- Window for a status lamp in the wall of a splash-proof gripper case.
- The lamp shows red or blue, and both must be seen clearly.
- Wall: aluminium, 2.5 mm thick, with a 4.5 mm round hole. The lens goes in from inside.
- Lamp: 3 mm across, on the hole's axis, with its tip 1.9 mm behind the wall's inner face.
- It must not stand out from the wall, where it would be knocked or scratched.
- No load but a wipe or a finger's push from outside. IP54.
- 1,000 a year.

A push from outside is taken by the glue alone, and water must not get past it. So it is a stepped button: a pin in the hole and an 8 mm flange against the inner face. The flange gives a ring of about 34 mm² for clear adhesive, which both holds and seals.

The pin is 4.35 mm across, 0.15 mm under the hole, and 1.8 mm long. Its face therefore lies 0.7 mm below the outside of the wall, out of reach of most knocks. The flange is 1.2 mm thick and leaves 0.7 mm to the lamp.

I mould it in untinted polycarbonate, so red and blue both pass. The faces come clear from a polished tool, where a turned lens would need polishing one by one. A 0.3 mm chamfer leads the pin into the hole.

The part in FreeCAD (millimetres):

```python
"""Lens. The flange bears on z = 0, inside the wall; clear adhesive holds and seals it."""

import FreeCAD as App
import Part
from FreeCAD import Vector

WALL = 2.5
LAMP_D = 4.5
LENS_SUNK = 0.7
LENS_FLANGE_D, LENS_FLANGE_T, LENS_PLAY = 8, 1.2, 0.15

lens = Part.makeCylinder((LAMP_D - LENS_PLAY) / 2, WALL - LENS_SUNK)
top = [e for e in lens.Edges if abs(e.CenterOfMass.z - (WALL - LENS_SUNK)) < 1e-4]
lens = lens.makeChamfer(0.3, top)
flange = Part.makeCylinder(LENS_FLANGE_D / 2, LENS_FLANGE_T, Vector(0, 0, -LENS_FLANGE_T))
lens = lens.fuse(flange).removeSplitter()

result = lens
Part.show(result)
```
